- Inner, fixed length of a drone's rotor arm, from the body to a folding hinge.
- Datum: the craft's vertical axis; x runs out along the arm.
- Body end: an octagonal socket, 36.25 mm across flats, with its stop at x = 101 and its grip ending at 150. M4 screws enter from above and below at 115 and 143.
- Hinge end: an octagonal socket from x = 243 to its floor at 302, 37.6 mm across flats at the mouth and 36.4 at the floor. M4 screws enter from all four sides at 263 and 293.
- Inside: two 4.5 mm leads and one of 3 mm, threaded through with a plug of 21 x 10.3 mm.
- Load: 216 N upward at x = 681.
- Spray and fertiliser outside. 12,000 a year.

Both sockets are octagonal, so the part is one constant section from end to end: a 6061-T6 extrusion, 36 mm across flats, sawn to 201 mm, then drilled, tapped and anodised. The flats stop the arm from turning.

The wall is 2 mm, which would give an M4 screw fewer than three threads. Behind the four screwed flats it is therefore thickened to 4 mm, for more than five. As the thickening is part of the section, it costs no machining. The bore stays 28 mm between the thick flats, so the plug passes.

Bending is worst where the body's grip ends: 216 N x 0.53 m = 115 N m. Taken through the screw holes, where the section modulus is about 2,150 mm³, that is 53 MPa, roughly a fifth of the alloy's yield strength.

The part in OpenSCAD (millimetres):

```openscad
// Arm root.

$fn = 96;

ROOT_AF = 36;
ROOT_WALL = 2;
ROOT_RIB = 4;
ROOT_START = 101;
ROOT_SCREWS = [115, 143];
HINGE_X = 314;
PLATE_BACK = -12;
HINGE_SCREWS = [-51, -21];

ROOT_END = HINGE_X + PLATE_BACK;

function turn(p, a) = [p.x * cos(a) - p.y * sin(a), p.x * sin(a) + p.y * cos(a)];

// The extrusion's outline and its bore, which is thickened behind the four screwed flats.
module root_section() {
    outer = ROOT_AF / 2;
    inner = ROOT_AF / 2 - ROOT_WALL;
    rib = ROOT_AF / 2 - ROOT_RIB;
    corner = [inner - 0.8, inner * tan(22.5) + 0.8];
    quarter = [[rib, 4.5], corner, [corner.y, corner.x], [4.5, rib]];

    difference() {
        rotate(22.5) circle(r = outer / cos(22.5), $fn = 8);
        polygon([for (a = [0:90:270]) for (p = quarter) turn(p, a)]);
    }
}

// A screw hole through both opposite flats, turned about the arm.
module screw_hole(x, angle = 0) {
    translate([x, 0, 0])
        rotate([angle, 0, 0])
            cylinder(d = 4, h = 2 * ROOT_AF, center = true);
}

difference() {
    translate([ROOT_START, 0, 0])
        rotate([90, 0, 90])
            linear_extrude(ROOT_END - ROOT_START)
                root_section();

    for (x = ROOT_SCREWS)
        screw_hole(x);

    for (x = HINGE_SCREWS, angle = [0, 90])
        screw_hole(HINGE_X + x, angle);
}
```
